A lift platform rests on four ball nuts and bends under load by up to 3 mrad in any direction; a piece between each nut and the platform must pass on up to 8.5 kN without tilting the nut. The nut's flange is 62 mm across and the screw 25 mm; above lies a recess in the platform, 68 mm across, with a 28 mm hole. Two 8 mm shoulder screws, opposite each other on a 51 mm circle, stand on the flange and leave 13.1 mm between flange and recess. It works greased and indoors, and 800 are needed each year.

Tilt in any direction can be split into two rocking motions at right angles. The piece is therefore a disc with one straight ridge below and another above, turned by 90°. 

The disc is 66 mm across and 12.7 mm thick, which leaves the shoulder screws 0.4 mm of play. It is laser-cut from C45, and each face is milled down 0.8 mm beside a ridge 4 mm wide. At the rim that allows 0.8 / 31 = 26 mrad, well over the 3 needed.

The thrust cannot leave the ridge, so the nut sees at most 8.5 kN × 2 mm = 17 Nm about either axis. The lower ridge is cut by the two 8.5 mm screw holes. About 64 mm² is left on the flange, pressed with some 130 MPa while the ridge lies flat. When the platform bends, one edge of the ridge takes more than twice that, beyond mild steel's yield point of 235 MPa, which is why I choose C45; even so, the edge will bed in a little. A 28 mm bore clears the screw.

CAD program (FreeCAD, mm):

```python
"""Nut gimbal. Rocks on the nut about x and under the platform about y. However the platform bends, the thrust stays within the ridges' width:
17 Nm on the nut at most under 8.5 kN, which tilts it about 0.4 mrad on its screw."""

import math
import FreeCAD as App
import Part
from FreeCAD import Vector

PLATE_13 = 12.7


def circle_of(radius, count, start=0, about=(0, 0)):
    """Points evenly spaced on a bolt circle."""
    turns = [math.radians(start + 360 * k / count) for k in range(count)]
    return [(about[0] + radius * math.cos(a), about[1] + radius * math.sin(a)) for a in turns]


SCREW_D = 25
NUT_CIRCLE = 51
GIMBAL_HOLES = circle_of(NUT_CIRCLE / 2, 2)
GIMBAL_D, GIMBAL_RIDGE, GIMBAL_RELIEF, GIMBAL_HOLE, SCREW_ROOM = 66, 4, 0.8, 8.5, SCREW_D + 3


def holes(points, d):
    """Holes along z: right through."""
    return [Part.makeCylinder(d / 2, PLATE_13 + 2, Vector(x, y, -1)) for x, y in points]


gimbal = Part.makeCylinder(GIMBAL_D / 2, PLATE_13)
for z, turn in ((0, 0), (PLATE_13, 90)):
    for y in (-GIMBAL_RIDGE / 2 - GIMBAL_D, GIMBAL_RIDGE / 2):
        relief = Part.makeBox(2 * GIMBAL_D, GIMBAL_D, 2 * GIMBAL_RELIEF, Vector(-GIMBAL_D, y, z - GIMBAL_RELIEF))
        relief.rotate(Vector(0, 0, 0), Vector(0, 0, 1), turn)
        gimbal = gimbal.cut(relief)
for hole in holes([(0, 0)], SCREW_ROOM) + holes(GIMBAL_HOLES, GIMBAL_HOLE):
    gimbal = gimbal.cut(hole)

result = gimbal
Part.show(result)
```
